This shaft carries a hookstick handle's motion through a switch box to a gear and three interlocks. It turns 90 degrees. Distances are behind the front panel; minus means in front.

- Handle hub: −23 to −13 mm, bore 17.2 × 13.2 mm.
- Nylon bushes, bore 20.2 mm: −12.7 to 13.7, and 303 to 330.
- Interlock cam, 14 to 22, and lock plate, 22 to 34: bores of 20.2 and 20.3 mm with flats 13.2 and 13.3 mm apart, level when off.
- Frame legs with 20.4 mm holes: 66 to 70 and 224 to 228.
- Mitre gear, bore 20.1 mm: 180 to 197, with a 6 mm cross pin at 190, 36 degrees from the flats' plane, rising to the left seen from the front.
- Rear interlock leg: 378 to 388, bore flatted as the cam's.
- Hub and leg must be clamped endways. The shaft enters frame and gear from the rear.
- Worst load: the drive jams and 300 N pulls on a 382 mm arm.
- Indoors; 1,500 a year.

A jammed drive puts 300 N × 0.382 m = 115 N m into the shaft, and the section under the hub decides the material. It measures 17 × 13 mm, so the shear stress is about 115,000 / (0.22 × 17 × 13²) = 180 MPa, and more with the tapped hole in it. S235 yields in shear at about 136 MPa. I use 42CrMo4, bought as tempered bright bar, so nothing is hardened afterwards.

The bar stays 20 mm throughout, because frame and gear must pass over it. Only the ends are turned, and the flats are milled.

Each flat ends where its part must stop. The front pair runs to 34 mm, so its end is the lock plate's shoulder. The rear pair starts at 378 mm, for the leg. Two more flats, 17 mm apart, form the hub's shoulder.

Both ends stop 0.8 mm short of the hub's and leg's outer faces. M8 bolts in the tapped ends therefore clamp those parts, not the shaft.

The part in FreeCAD (millimetres):

```python
"""Operating shaft, drawn with the handle off. z is the distance in front of the front panel, so the brief's distances
behind it are negative here. Seen from the front, x points right and y up."""

import FreeCAD as App
import Part
from FreeCAD import Vector

M8 = 8
CROSS_PIN = 6
SHAFT_D = 20
THROW = 90
FLATS, END_FLATS, HUB_T, HUB_OUT = 13, 17, 10, 13       # the shaft's keyed ends
CAM_T = 8
LEVER_Y = 15
LOCK_T = 12
AXIS_Y = 149
TEETH = 20
GEAR_PIN = 41
GEAR_HUB = 34
BUSWAY_Y = 356
BUSWAY_FLANGE = 20
LEG_Y, LEG_T = BUSWAY_Y + BUSWAY_FLANGE + 2, 10
UP = Vector(0, 0, 1)
DOWN = Vector(0, 0, -1)
LEFT = Vector(-1, 0, 0)

ARM_FOOT = HUB_OUT + HUB_T
CAM_BACK = LEVER_Y - 1 + CAM_T
LOCK_BACK = CAM_BACK + LOCK_T
SHAFT_WASHERS = [(Vector(0, 0, ARM_FOOT), DOWN), (Vector(0, 0, -LEG_Y - LEG_T), UP)]
SHAFT_GEAR = App.Placement(Vector(0, 0, -AXIS_Y), App.Rotation(UP, 180 - THROW / 2 + 180 / TEETH))


def block(xs, ys, zs):
    """A box between two x, two y and two z."""
    sizes = [abs(b - a) for a, b in (xs, ys, zs)]
    return Part.makeBox(*sizes, Vector(min(xs), min(ys), min(zs)))


SHAFT_ENDS, SHAFT_THREAD = (-LEG_Y - LEG_T + 0.8, ARM_FOOT - 0.8), 20      # short of the faces, so that the bolts clamp
SHAFT_FLATS, HUB_SEAT = [(SHAFT_ENDS[0], -LEG_Y), (-LOCK_BACK, SHAFT_ENDS[1])], (HUB_OUT, SHAFT_ENDS[1])

shaft = Part.makeCylinder(SHAFT_D / 2, SHAFT_ENDS[1] - SHAFT_ENDS[0], Vector(0, 0, SHAFT_ENDS[0]))
shaft = shaft.makeChamfer(0.5, [e for e in shaft.Edges if isinstance(e.Curve, Part.Circle)])

for side in (-1, 1):
    for zs in SHAFT_FLATS:
        shaft = shaft.cut(block((-SHAFT_D, SHAFT_D), (side * FLATS / 2, side * SHAFT_D), zs))
    shaft = shaft.cut(block((side * END_FLATS / 2, side * SHAFT_D), (-SHAFT_D, SHAFT_D), HUB_SEAT))

for place, way in SHAFT_WASHERS:
    shaft = shaft.cut(Part.makeCylinder(M8 / 2, SHAFT_THREAD, place, way))

cross_pin = Part.makeCylinder(CROSS_PIN / 2, GEAR_HUB, Vector(GEAR_HUB / 2, 0, -GEAR_PIN), LEFT)
shaft = shaft.cut(cross_pin.transformed(SHAFT_GEAR.toMatrix()))

result = shaft.removeSplitter()
Part.show(result)
```
